Inside a robot's roll joint, four 4 mm air hoses and a bundle of wires run through a hollow shaft that spins at up to 2,700 rpm, and they need a guard that turns with the forearm instead. The shaft's bore is 19 mm and the reducer round it is 56.5 mm long; the forearm has a seat 38 mm across and 2 mm deep against the reducer's end, with a 3 mm pin standing in it 15.5 mm from the axis, and behind that a 24 mm hole into the forearm. The cables must be tied down where they come out in the forearm, as the joint twists them 160° each way. The yearly number is 1,000.

The hoses want all the room there is. In a 19 mm bore the tube is 18.4 mm outside and 16.8 mm inside, which leaves 0.3 mm all round to the spinning shaft and a wall of 0.8 mm. It reaches 2 mm past the far end of the reducer, so the cables never touch the shaft's edge.

Acetal slides well against hoses and wires, and turns cleanly at that wall.

A flange just under 2 mm thick lies in the forearm's seat, trapped by the reducer, so it needs no screws. The pin passes through a hole in it and makes the tube turn with the forearm.

On the forearm side the tube carries on as a 21 mm collar, 17 mm long. Its last 11 mm are milled away to a tongue with two 3 mm holes. A cable tie through them holds the bundle, so the twist stays on the other side of the joint. The bore flares at that end.

The part in CadQuery (millimetres):

```python
"""J4 guide tube."""

import math
import cadquery as cq

SLIP = 0.04  # off a spigot
CLEAR = {2.5: 2.9, 3: 3.4, 4: 4.5, 5: 5.5, 6: 6.6, 8: 9}

D, BORE, LENGTH, FLANGE, COLLAR, REACH = 18.4, 16.8, 58.5, 38, 21, 17  # a guide tube runs LENGTH through the reducer, and its collar REACH into the link
GUIDE_FLANGE_T, GUIDE_PIN, GUIDE_PIN_AT = 2, 3, (0, 15.5)
TONGUE_DROP, TONGUE_LENGTH, TIE_HOLE, TIE_HOLES_APART = 4, 11, 3, 8  # the end of each tube, to which the loom is tied


def broken(profile, edges, by):
    """The profile with a chamfer at each of the corners listed."""
    points = []
    for k, point in enumerate(profile):
        ends = (profile[k - 1], profile[(k + 1) % len(profile)])
        points += [tuple(p + (q - p) * by / math.dist(point, end) for p, q in zip(point, end)) for end in ends] if k in edges else [point]
    return points


def guide_profile():
    """z = 0 is the floor of the link's seat, in which the reducer traps the flange."""
    rim, top = FLANGE / 2 - SLIP, GUIDE_FLANGE_T - SLIP
    return broken([(COLLAR / 2, -REACH), (COLLAR / 2, 0), (rim, 0), (rim, top), (D / 2, top), (D / 2, GUIDE_FLANGE_T + LENGTH),
                   (BORE / 2, GUIDE_FLANGE_T + LENGTH), (BORE / 2, 2 - REACH), (BORE / 2 + 1, -REACH)], (0, 2, 6), 0.3)


tongue = (
    cq.Workplane("XY")
    .box(20, 32, TONGUE_LENGTH + 2, centered=(False, True, False))
    .translate((TONGUE_DROP - 20, 0, -REACH - 2))
)

tie_holes = (
    cq.Workplane("YZ", origin=(TONGUE_DROP, 0, TIE_HOLE + 0.5 - REACH))
    .pushPoints([(-TIE_HOLES_APART / 2, 0), (TIE_HOLES_APART / 2, 0)])
    .circle(TIE_HOLE / 2)
    .extrude(COLLAR / 2)
)

pin = (
    cq.Workplane("XY")
    .center(GUIDE_PIN_AT[0], -GUIDE_PIN_AT[1])
    .circle(CLEAR[GUIDE_PIN] / 2)
    .extrude(GUIDE_FLANGE_T + 1)
)

result = (
    cq.Workplane("XZ")
    .polyline(guide_profile())
    .close()
    .revolve(360, (0, 0), (0, 1))
    .cut(tongue)
    .cut(tie_holes)
    .cut(pin)
)
```
